- Job: on the foot of a robot's turning column, keep a bearing in, show an optical switch which side of home the column is on, and stop it at both ends.
- Datum: the pulley face it is fixed to, z = 0, the part below; angles at home.
- Pulley: three M3 threads on a 68 mm circle at 60°, 180°, 300°; 4 mm dowel at 120°. The bearing's outer ring is 58 mm, its inner ring 49 mm.
- Switch: at 46 mm radius and −44°; slot 3.2 mm wide, open from z = −14.2 to −22.5, beam at −16.2. Dark from home to −80°, lit from home to +85°.
- Stops: fixed urethane buffers, 10 mm across and 12 mm long, at 37.5 mm radius, centred at z = −10, faces at ±126°; they give up to 8 mm. Contact comes 2° past the travel.
- A belt idler's flange reaches in to 43 mm radius and down to z = −0.3.
- Fixed web below z = −5, outside the swept sector; within it, a fixed boss of 28 mm radius up to the same height. From the boss a 49 mm collar rises to the bearing's inner ring. A fixed wall stands 48 mm from the axis, at 180°.
- Stop load: 8 N m. Yearly need: 150.

One sector does both jobs. The switch needs an edge at −44° at home, and darkness for 80° of return travel; 3° more puts the other edge at 39°. Turned to +85° and −80°, these edges stand at ±124°, 2° short of the buffers. So a lug over the same 83° is also the stop.

The back stop has a weak spot. The vane leaves the beam at −83°, 1° after contact, which is 0.65 mm into a buffer that gives up to 8 mm. A column pressed further in lights the switch as if it stood forward of home. A longer vane is no cure. At 37.5 mm radius 8 mm is 12° of turn, to −94°, and to stay dark so far the vane would have to reach 50°. With the front buffer fully pressed, at +99°, its end would then stand at 149°, but the fixed web begins at 143° at the vane's radius. Homing must therefore turn round when it stalls, and take home where dark turns to lit on the way forward.

The lug spans radii 31 to 46.75 mm, wider than the buffer, and ends at z = −13.5, just above the switch. A vane 1.5 mm thick continues to −20 through the beam, with 0.85 mm free on each side.

The ring is 4 mm thick, 1 mm clear of the web. Its 55 mm bore covers the bearing's outer ring and clears the inner one. Outside 41.5 mm radius the top is cut back 1.5 mm for the idler. The stop's 8 N m / 34 mm = 235 N is shared by the dowel and three countersunk screws. Vane, lug and ring are milled from one piece of 6061 plate.

CAD program (CadQuery, mm):

```python
"""Home flag ring."""

import math
import cadquery as cq

R_RANGE = (-80, 85)  # the column's travel from home, in degrees
DOWEL_PLAY = 0.02
R_SWITCH_R = 46
R_SWITCH_ANGLE = -44
R_FLAG_PCD, R_FLAG_T, R_LUG, R_VANE = 68, 4, (31, 13.5), (1.5, 20)  # the lug's inner radius and depth, the vane's thickness and depth
CLEARANCE = {3: 3.4, 4: 4.5, 5: 5.5, 6: 6.6}
COUNTERSINK = 2.24  # ISO 10642 head, in diameters


def polar(r, angle):
    return r * math.cos(math.radians(angle)), r * math.sin(math.radians(angle))


def sector(r, a0, a1, z0, z1):
    """A wedge that reaches past radius r."""
    corners = [(0, 0), *[polar(2 * r, a0 + (a1 - a0) * k / 4) for k in range(5)]]
    return cq.Workplane("XY", origin=(0, 0, z0)).polyline(corners).close().extrude(z1 - z0)


R_VANE_SPAN = (R_SWITCH_ANGLE, R_SWITCH_ANGLE - R_RANGE[0] + 3)  # the switch is dark all the way from home to fully back, and lit forward of home
R_FLAG_DOWEL = polar(R_FLAG_PCD / 2, 120)
R_FLAG_BORE, R_FLAG_R, R_FLAG_LAND = 55, R_SWITCH_R + R_VANE[0] / 2, (41.5, 1.5)

underside = cq.Workplane(cq.Plane(origin=(0, 0, -R_FLAG_T), xDir=(1, 0, 0), normal=(0, 0, -1)))

flag = (
    cq.Workplane("XY", origin=(0, 0, -R_FLAG_T))
    .circle(R_FLAG_R)
    .circle(R_FLAG_BORE / 2)
    .extrude(R_FLAG_T - R_FLAG_LAND[1])
    # the idler's flange passes over the rest
    .union(
        cq.Workplane("XY", origin=(0, 0, -R_FLAG_T))
        .circle(R_FLAG_LAND[0])
        .circle(R_FLAG_BORE / 2)
        .extrude(R_FLAG_T)
    )
)

for inside, depth in (R_LUG, (R_FLAG_R - R_VANE[0], R_VANE[1])):
    flag = flag.union(
        cq.Workplane("XY", origin=(0, 0, -depth))
        .circle(R_FLAG_R)
        .circle(inside)
        .extrude(depth - R_FLAG_T)
        .intersect(sector(R_FLAG_R, *R_VANE_SPAN, -depth, -R_FLAG_T))
    )

# screws, countersunk from below
flag = (
    flag.copyWorkplane(underside)
    .polarArray(R_FLAG_PCD / 2, 60, 360, 3)
    .cskHole(CLEARANCE[3], COUNTERSINK * 3, 90)
)

# dowel
flag = (
    flag.copyWorkplane(cq.Workplane("XY"))
    .pushPoints([R_FLAG_DOWEL])
    .hole(4 + DOWEL_PLAY)
)

result = flag
```
